A gripper closes on cups and small parts with two of these fingers, each kept parallel by two links, and presses with about 35 N while the pair lifts 3 kg. With the inner link's pin as datum, x outward and y forward, the outer link's pin stands at x 16, y -12 mm; both are 3 mm pins in flanged bushes (4.5 mm outside, flanges 0.75 mm thick), and each link ends in a fork 20.2 mm high with a 10 mm slot, 16 mm deep behind the pin, that swings from 37° to 96° against x. A rubber pad of 28 x 12 x 1.5 mm must be glued with its back at x -4.4 mm and its middle at y 20.5 mm. Yearly need: 300, for wet indoor use.

Stress hardly matters here: 35 N at the tip bends the finger with about 3 MPa. The forks and the pad set the shape. I mill it from 6061-T6 and anodise it, since both pin bores must be parallel and the face true to them. The body is 17 mm high, which leaves a border round the 12 mm pad, and reaches 36 mm past the inner pin, 1.5 mm beyond the pad's end. Around the pins it is thinned from both sides to 8.3 mm: with two bush flanges that makes 9.8 mm in the 10 mm slot, so the finger swings freely with little side play. The bores are reamed to 4.5 mm for the bushes. The back slants from the outer pin to a 10 mm thick tip that fits into narrow places, and it has a small blind eye.

The part in build123d (millimetres):

```python
"""Finger."""

from collections import namedtuple
from math import cos, radians, sin
from build123d import *

CLUTCH_THREAD = 16
SLIP_THREAD = 10
SOCKET_THREAD = 8  # M8 x 0.5, the mounting thread of an M8 panel socket
INNER_PIVOT = (11, 97)
OUTER_PIVOT = (27, 85)
LINK_L = 50
FORK_W = 10
LINK_OPEN = 37
BUSH_D = 4.5
BUSH_FLANGE_T = 0.75
TONGUE_T = FORK_W - 2 * BUSH_FLANGE_T - 0.2
JAW_OPEN = 90
FINGER_H = 17
FINGER_L = 36
FINGER_T = 10
PAD_T = 1.5
FINGER_EYE = 4
FINGER_EYE_AT = 6
FINE = {SLIP_THREAD: 0.5, CLUTCH_THREAD: 0.5, SOCKET_THREAD: 0.5}
PITCH = {2: 0.4, 2.5: 0.45, 3: 0.5, 4: 0.7, 5: 0.8, 6: 1, **FINE}
HERE, CUT, CENTRE = Location(), Mode.SUBTRACT, ((0, 0),)
UP, DOWN = Vector(0, 0, 1), Vector(0, 0, -1)


def frame(origin, z, x=None):
    return Plane(origin, x_dir=x, z_dir=z).location


def point(at, *p):
    return (at * Pos(*p)).position


def way(at, *v):
    return point(at, *v) - at.position


def polar(r, angle):
    return r * cos(radians(angle)), r * sin(radians(angle))


def outline(points):
    """A sketch through corners (x, y) or (x, y, radius)."""
    with BuildSketch() as sketch:
        Polygon(*[p[:2] for p in points], align=None)
        for x, y, r in (p for p in points if len(p) == 3):
            fillet(sketch.vertices().sort_by_distance((x, y, 0))[0], r)
    return sketch.sketch


def pad(sketch, z0, z1, mode=Mode.ADD, at=HERE):
    """Extrudes a sketch from z0 to z1 of a frame."""
    extrude(at * Pos(0, 0, z0) * sketch, z1 - z0, dir=way(at, UP), mode=mode)


Drilling = namedtuple("Drilling", "at along d depth kind sink")


def holes(d, spots, z0, z1, kind="plain", at=HERE, sink=0):
    return [Drilling(point(at, x, y, z0), way(at, UP if z1 > z0 else DOWN), d, abs(z1 - z0), kind, sink) for x, y in spots]


def drill(table):
    tools = []
    for h in table:
        mouth = Plane(h.at - h.along * 0.4, z_dir=h.along)
        tool = Solid.make_cylinder(h.d / 2, h.depth + 0.4, mouth)
        if h.kind == "blind tap":
            tool += Solid.make_cylinder((h.d - PITCH[h.d]) / 2, h.depth + 0.4 + 3 * PITCH[h.d], mouth)
        if h.sink:
            tool += Solid.make_cone(h.sink / 2 + 0.4, h.d / 4, h.sink / 2 + 0.4 - h.d / 4, mouth)
        tools.append(tool)
    add(tools, mode=CUT)


HEEL = (OUTER_PIVOT[0] - INNER_PIVOT[0], OUTER_PIVOT[1] - INNER_PIVOT[1])  # a finger's outer pin, from its inner one
FINGER_FACE = JAW_OPEN / 2 + PAD_T - INNER_PIVOT[0] - polar(LINK_L, LINK_OPEN)[0]
FINGER_BACK = Vector(HEEL[0] + 8.5, HEEL[1] + 3), Vector(FINGER_FACE + FINGER_T + 1, 12)  # the slanted outer face


def finger_outline():
    x, (hx, hy), (heel, knuckle) = FINGER_FACE, HEEL, FINGER_BACK
    return outline([(x, FINGER_L, 1), (x, -1.5, 4), (hx + 1, hy - 6, 4), (heel.X, heel.Y, 3), (knuckle.X, knuckle.Y, 12), (x + FINGER_T, FINGER_L, 4)])


def finger_tongue():
    """Where the finger is thinned to go into the links' forks."""
    hx, hy = HEEL
    return outline([(-14, 5, 4), (1.7, 5, 4), (hx + 6, hy + 1.8, 4), (hx + 8, hy - 14, 4), (-14, hy - 14, 4)])


def finger_holes():
    along = (FINGER_BACK[1] - FINGER_BACK[0]).normalized()
    back = frame(FINGER_BACK[0] + along * FINGER_EYE_AT, along.cross(UP))
    return holes(BUSH_D, [(0, 0), HEEL], FINGER_H / 2, -FINGER_H / 2, "ream") + holes(FINGER_EYE, CENTRE, 0, -FINGER_EYE, "blind", back)


with BuildPart() as finger:
    pad(finger_outline(), -FINGER_H / 2, FINGER_H / 2)
    for side in (-1, 1):
        pad(finger_tongue(), side * TONGUE_T / 2, side * FINGER_H / 2, CUT)
    drill(finger_holes())

result = finger.part
```
